Air has to enter a drone's spray tank as up to 20 litres a minute are pumped out, through a rubber duckbill valve that this part holds in the filler cap. Taking the underside of the cap's crown on the axis of its hole as datum, the hole is 16 mm wide and the crown 3 mm thick, two grip ribs stand on it from 48 mm out, and the valve has a flange of 12.8 × 2.5 mm, an 8 mm body reaching 11 mm below the flange, and a 5.6 mm bore. The part goes in by hand without tools or glue, meets crop chemicals, sun and wash water, and is needed 40,000 times a year.

Fitting without tools or glue means a snap, and the chemicals point to polypropylene, which also bends without cracking as the barb passes the hole. The stem is 16.08 mm across, a light press in the 16 mm hole. A barb of 16.4 mm catches under the crown and a shoulder rests on top.

An uncut stem with a barb of 16.9 mm wouldn't go in by hand: its end would have to shrink by 0.88 mm, or 5%, and at about 25 MPa in a 1.7 × 3.5 mm section it would press on the hole with 2π × 25 × 1.7 × 3.5 = 930 N, which over an 18° lead-in with a friction of 0.3 takes some 650 N of push. So the barb stands out only 0.2 mm all round, and the stem's lowest 5.5 mm is bored out to 14 mm and parted into fingers by eight slits 1 mm wide. A finger is 5.1 mm wide and 1.04 mm thick at its root, and at the same 25 MPa it bends there with 25 × 5.1 × 1.04² / 4 = 34 N mm, or 17 N at the barb 2 mm below. Friction and the slope of the bent fingers turn about half of that into push, 8 × 17 × 0.5 = 68 N, and the light press adds some 20 N: about 90 N, which a palm on the head can give. The top 1 mm in the hole stays whole as a seal.

The hollow stem narrows to 12 mm at its closed end, so the valve's 12.8 mm flange is squeezed in place there and sealed. Air enters through a hole of at least 5.4 mm above it. At 20 l/min that is 333 cm³/s / 22.9 mm² = 14.6 m/s, which with the loss at the hole's entry costs only about 1.5 × 0.13 = 0.19 kPa.

A head 46 mm across, with ten grips on its rim, overhangs the stem. Its skirt ends 1 mm above the cap. The part is injection-moulded head up, with two slides in the mould for the barb and eight fins on the core for the slits.

The part in FreeCAD (millimetres):

```python
"""Vent knob. Its stem snaps into the cap, and holds the valve that lets air in."""

from math import radians, tan

import FreeCAD as App
import Part
from FreeCAD import Vector

VENT_R = 8
Z = Vector(0, 0, 1)


def round_body(*corners):
    """Corners (r, z) revolved about z."""
    points = [Vector(x, 0, z) for x, z in corners]
    return Part.Face(Part.makePolygon(points + points[:1])).revolve(Vector(), Z, 360)


def rectangle(x0, x1, y0, y1, z):
    return Part.makePolygon([Vector(x0, y0, z), Vector(x1, y0, z), Vector(x1, y1, z),
                             Vector(x0, y1, z), Vector(x0, y0, z)])


def around(solid, count):
    return [solid.rotated(Vector(), Z, 360 * k / count) for k in range(count)]


r = VENT_R + 0.04
part = round_body(
    (6.2, 2), (7, 2), (7.1, -3.5), (r - 0.3, -3.5), (r + 0.16, -0.8), (r + 0.16, 0), (r, 0), (r, 3), (r + 1.2, 3), (r + 1.4, 9.5), (20, 9.5), (20.4, 4),
    (23, 4), (22.4, 12), (2.8, 12), (2.7, 9.5), (6, 9.5))
rim = [e for e in part.Edges if isinstance(e.Curve, Part.Circle) and abs(e.Curve.Radius - 22.4) < 1e-4]
part = part.makeFillet(2, rim)

lug = Part.makeCone(2, 2 - 6 * tan(radians(2)), 6, Vector(23, 0, 4))
part = part.fuse(around(lug, 10)).removeSplitter()

# Slits part the stem's end into fingers, so that the barb goes in by hand; the stem above them stays whole and seals
inset = 5.5 * tan(radians(1))
slit = Part.makeLoft([rectangle(6.6, 9, -0.5, 0.5, -3.5),
                      rectangle(6.6 + inset, 9 - inset, -0.5 + inset, 0.5 - inset, 2)], True, True)
part = part.cut(around(slit, 8)).removeSplitter()

result = part
Part.show(result)
```
